- Encloses the speed controller under a drone's motor and comes off for service.
- Datum: the motor's axis and the arm's middle plane, z = 0; the arm arrives from -x.
- Mount plate: 3 mm thick, underside at z = 0, with M3 threads at (-21.5, 13) and (21.5, -13) mm.
- Controller, plugs and bent leads: within 25 mm of the axis and down to z = -28, apart from the leads that run to the arm. All of them keep at least 6.5 mm from the axes of the two M3 threads.
- Arm: 24 mm tube, ending at x = -32 mm.
- Upper cowl: meets at z = 0, 72 mm outside and 69.6 mm inside, with a half neck 27 mm outside to x = -43 mm.
- Water gets in past the open motor above. The controller is coated but must not stand in water, and it gives off heat.
- No load beyond its own weight in a 3 g landing.
- Yearly need: 200, four on each aircraft.

What drives this part is depth for the leads and a way out for water. It is printed in PA12 with 1.2 mm walls, then painted.

- The cup is 31 mm deep, so its floor lies at z = -29.8 inside and clears the bent leads by almost 2 mm. A 12 mm radius rounds the bottom edge.
- Five slots in the floor, each 22 x 2 mm, drain the rain and let air through.
- Two hollow columns run from the floor up to the mount plate. M3 cap screws pass up their 6.2 mm wells and bear on ledges 4.8 mm below the plate. The columns press on the plate itself, so the thin floor isn't bent by the screws, and short 8 mm screws are enough.
- The half neck has a 24.4 mm bore and closes round the underside of the arm.
- Two screws free the whole cup, which leaves the controller open from below.

CAD program (build123d, mm):

```python
"""Pod cup."""

import functools
from build123d import *

CUT = Mode.SUBTRACT
M3_CLEAR = 3.4
ARM_D = 24
POD_R = 36
POD_TOP = 27
POD_TOP_R = 31.3
POD_WALL = 1.2
CUP_DEPTH, CUP_FOOT_R, CUP_ROUND = 31, 33.8, 12
NECK_D, NECK_END, NECK_BLEND = 27, 43, 5
CUP_SCREWS = [(-21.5, 13), (21.5, -13)]
CUP_LEDGE = 4.8


def rod(d, z0, z1, mode=Mode.ADD):
    """A round bar, or a hole, along z at the current places."""
    with Locations((0, 0, (z0 + z1) / 2)):
        Cylinder(d / 2, abs(z1 - z0), mode=mode)


def along_x(x=0, y=0, z=0):
    """A place whose z runs along +x."""
    return Location((x, y, z), (0, 90, 0))


def pod_form(inset):
    """The pod without its neck: a barrel that narrows to the motor's mouth above and is rounded below."""
    with BuildPart() as form:
        with BuildSketch(Plane.XZ) as section:
            with BuildLine():
                TangentArc((POD_R - inset, 0), (POD_TOP_R - inset, POD_TOP), tangent=(0, 1))
                TangentArc((POD_R - inset, 0), (CUP_FOOT_R - inset, inset - CUP_DEPTH), tangent=(0, -1))
                Polyline((POD_TOP_R - inset, POD_TOP), (0, POD_TOP), (0, inset - CUP_DEPTH), (CUP_FOOT_R - inset, inset - CUP_DEPTH))
            make_face()
            fillet(section.vertices().group_by(Axis.Y)[0].sort_by(Axis.X)[-1], CUP_ROUND - inset)
        revolve(axis=Axis.Z)
    return form.part


@functools.cache
def pod_skin():
    """Cowl and cup as one hollow body, with the neck blended in."""
    with BuildPart() as skin:
        add(pod_form(0))
        with Locations(along_x()):
            rod(NECK_D, -NECK_END, -POD_R / 2)
        fillet(skin.edges().filter_by(GeomType.BSPLINE), NECK_BLEND)
        add(pod_form(POD_WALL), mode=CUT)
        with Locations(along_x()):
            rod(ARM_D + 0.4, -NECK_END, -POD_R / 2, CUT)
    return skin.part


with BuildPart() as cup:
    with Locations(*CUP_SCREWS):  # screw wells
        rod(8.4, -CUP_DEPTH, 0)
    add(pod_form(POD_WALL / 2), mode=Mode.INTERSECT)
    add(pod_skin())
    split(bisect_by=Plane.XY, keep=Keep.BOTTOM)
    with Locations(*CUP_SCREWS):
        rod(6.2, -CUP_DEPTH, -CUP_LEDGE, CUT)
        Hole(M3_CLEAR / 2)
    with BuildSketch(Plane.XY.offset(-CUP_DEPTH)):  # air and drain slots
        with GridLocations(5, 0, 5, 1):
            SlotOverall(22, 2, rotation=90)
    extrude(amount=POD_WALL, mode=CUT)

result = cup.part
```
